This piece ties a prosthetic hand's turning wrist to a fixed ring of 45 mm bore; 800 are needed a year. Heights are from the ring's lower edge, and angles run anticlockwise seen from the fingertips. Four radial M4 screws enter at height 16.3 mm, at 25°, 115°, 205° and 295°. A bush with a 23.08 mm barrel, 2.3 mm long, is pressed in from above, and its 32 mm flange rests at height 21. From below, a dry friction lining of 23 × 28 mm presses up with 500 N, and slides whenever the wrist turns; its spring and nut, also 28 mm across, turn below it. A circuit board hangs on two M2.5 studs at 18 mm radius, at 0° and 180°, from a face at height 12.6. A stop pin with a 4 mm seat stands in the top at 19 mm radius, at 270°. The wrist carries 5 N m in twist and 5.1 N m in tilt.

The plate has two jobs: a thick rim for the radial screws and a thin web for the friction. It is turned from 6061-T6 bar, 44.9 mm across so that it slides into the ring, and 8.4 mm high.

The lower bore is 31 mm, which clears the turning nut by 1.5 mm all round. The rim that remains is 7 mm thick, enough for M4 threads in aluminium. At 5 N m each screw takes only 5 / 0.0225 / 4 = 56 N.

Above that bore a 2.5 mm web carries the bush in a 23 mm hole, just deeper than its barrel. The lining runs on the web's underside at 500 N / 200 mm² = 2.5 MPa. Bare aluminium would score, so the plate is hard anodised.

Eight 5 mm holes through the rim, placed between the threads, save 3.6 g. The screw holes are tapped in a jig, because they must meet those of the ring.

The model, in CadQuery:

```python
"""Wrist plate. Carries the turning wrist's bush inside the ring.

z = 0 is the plate's lower face, 12.6 above the ring's lower edge, and z points to the fingertips.
"""

import math
import cadquery as cq

LEAD = 0.3
RING_BORE = 45
RING_SCREW_Y = 16.3
RING_SCREW_TURN = 25
RING_SCREW_ANGLES = [RING_SCREW_TURN + 90 * k for k in range(4)]
WRIST_PLATE_Y, WRIST_WEB_Y, WRIST_TOP_Y, WRIST_SEAT = 12.6, 18.5, 21, 23
WRIST_PLATE_D, WRIST_PLATE_BORE = RING_BORE - 0.1, 31
WEB_Z = WRIST_WEB_Y - WRIST_PLATE_Y
LIGHT_R, LIGHT_D, LIGHT_ANGLES = 19, 5, [a + turn for a in RING_SCREW_ANGLES for turn in (25, 45)]
WRIST_STOP_R = 19
STOP_SEAT_D = 4
BOARD_SCREW_R = 18
BOARD_SCREWS = [(BOARD_SCREW_R, 0), (-BOARD_SCREW_R, 0)]


def polar(r, angle, centre=(0, 0)):
    return centre[0] + r * math.cos(math.radians(angle)), centre[1] + r * math.sin(math.radians(angle))


RADIAL_TAP = 9

web = (
    cq.Workplane("XY")
    .workplane(offset=WEB_Z)
    .circle(WRIST_PLATE_D / 2)
    .circle(WRIST_SEAT / 2)
    .extrude(WRIST_TOP_Y - WRIST_WEB_Y)
)

# every circular edge is chamfered but the inner corner under the web
plate = (
    cq.Workplane("XY")
    .circle(WRIST_PLATE_D / 2)
    .circle(WRIST_PLATE_BORE / 2)
    .extrude(WEB_Z)
    .union(web)
    .edges("%CIRCLE")
    .filter(lambda e: abs(e.Center().z - WEB_Z) > 0.01 or e.radius() < WRIST_SEAT / 2 + 0.01)
    .chamfer(LEAD)
)

radial_tap = (
    cq.Workplane("YZ", origin=(RING_BORE / 2, 0, RING_SCREW_Y - WRIST_PLATE_Y))
    .circle(2)
    .extrude(-RADIAL_TAP)
)
for a in RING_SCREW_ANGLES:
    plate = plate.cut(radial_tap.rotate((0, 0, 0), (0, 0, 1), a))

result = (
    plate
    .pushPoints(BOARD_SCREWS)
    .circle(2.5 / 2)
    .cutThruAll()
    .pushPoints([(0, -WRIST_STOP_R)])
    .circle(STOP_SEAT_D / 2)
    .cutThruAll()
    .pushPoints([polar(LIGHT_R, a) for a in LIGHT_ANGLES])
    .circle(LIGHT_D / 2)
    .cutThruAll()
)
```
